A 57 g toy quadcopter lands on four of these, one under each motor, often hard and sometimes from 2 m. The same piece has to keep the motor pressed up in its seat, so that it doesn't rattle.

It sits in a plastic cup and goes in from above, before the motor. From the motor's axis, with z = 0 at the ground:

- cup floor z 3.1 to 4.1, with a 4.7 hole
- clear diameter above the floor 6.9
- three ledges at 60, 180 and 300 degrees, 1.6 wide, from radius 2.9 outward, up to z = 9.2
- two windows at 120 and 240 degrees, 1.8 wide, up to z = 7.8
- motor's end at z = 9.3, rim radius 3.0 to 3.5
- two 0.5 mm leads that leave the motor's end toward 0 degrees, into a duct that opens at z = 7

Floors may be polished wood. 800,000 a year.

Soft landing and steady pressure both call for rubber. Silicone keeps its spring beside a warm motor and doesn't mark floors. It is compression moulded, parted under the shoulder.

The lower end is a dome of 2.3 mm radius on a 4.6 mm stem through the cup's hole. A 6.84 mm shoulder rests on the cup's floor, so the foot cannot fall out downward.

Above the shoulder a thin wall stands to z = 10.0. The motor's end comes to 9.3, so the wall is squeezed by 0.7 mm and pushes the motor up. The middle is hollow, which keeps that push gentle and saves weight.

Three slots, 1.9 mm wide, clear the 1.6 mm ledges, so a hard push down on the motor, as when its propeller is pressed on, goes into plastic and not into rubber. A hard landing pushes up through the rubber into the motor's end, until the cup itself meets the ground after 3.1 mm. A 2.4 mm gap from z = 7 upward lets the leads reach their duct.

Two tabs, 1.6 mm wide, click into the windows and hold the foot until the motor is in.

The model, in CadQuery:

```python
"""Foot. A hollow plug that stands on the cup's floor and presses the motor up into its socket."""

import math

import cadquery as cq

WALL = 1
POD_TOP = 26.6
POD_BOTTOM = 3.1
CRUSH_D = 6.9
CRUSH_RIBS = (60, 180, 300)
SPOKES = (0, 120, 240)
GROOVE_W = 1.2
WINDOW_W = 1.8
CUP_LINTEL = 7.8
LEDGE_R = 2.9
LEDGE_W = 1.6
LID_T = 1.3
DUCT_BOTTOM = 6
FOOT_D, FOOT_SQUEEZE = 4.6, 0.7
MOTOR_L = 16
MOTOR_Z = POD_TOP - LID_T


def slice_xz(profile, width):
    """A flat plate of that width about the xz plane."""
    return cq.Workplane("XZ").polyline(profile).close().extrude(width / 2, both=True)


floor, top, r, outer = POD_BOTTOM + WALL, MOTOR_Z - MOTOR_L + FOOT_SQUEEZE, FOOT_D / 2, CRUSH_D / 2 - 0.03
foot = (
    cq.Workplane("XZ")
    .moveTo(0, 0)
    .threePointArc((r * math.sqrt(0.5), r - r * math.sqrt(0.5)), (r, r))
    .lineTo(r, floor)
    .lineTo(outer, floor)
    .lineTo(outer, top)
    .lineTo(outer - WALL + 0.1, top)
    .lineTo(outer - WALL, floor + 1.2)
    .lineTo(r - 1.1, floor + 0.8)
    .lineTo(r - 1.2, r)
    .lineTo(0, r - 0.5)
    .close()
    .revolve(360, (0, 0, 0), (0, 1, 0))
)

leads = cq.Workplane("XY").box(outer, 2 * GROOVE_W, top, centered=(True, True, False))
foot = foot.cut(leads.translate((outer, 0, DUCT_BOTTOM + WALL)))  # the motor's leads pass here

way = slice_xz([(LEDGE_R - 0.15, floor - 1), (outer + 1, floor - 1), (outer + 1, top + 1), (1.5, top + 1), (1.5, floor + 1.2), (LEDGE_R - 0.15, floor + 1.2)], LEDGE_W + 0.3)
for a in CRUSH_RIBS:
    foot = foot.cut(way.rotate((0, 0, 0), (0, 0, 1), a))  # these clear the cup's ledges

tab = slice_xz([(outer - 0.4, floor), (outer + 0.4, floor), (outer + 0.4, CUP_LINTEL - 0.4), (outer - 0.4, CUP_LINTEL)], WINDOW_W - 0.2)
for a in SPOKES[1:]:
    foot = foot.union(tab.rotate((0, 0, 0), (0, 0, 1), a))  # these click into the cup's windows

result = foot
```
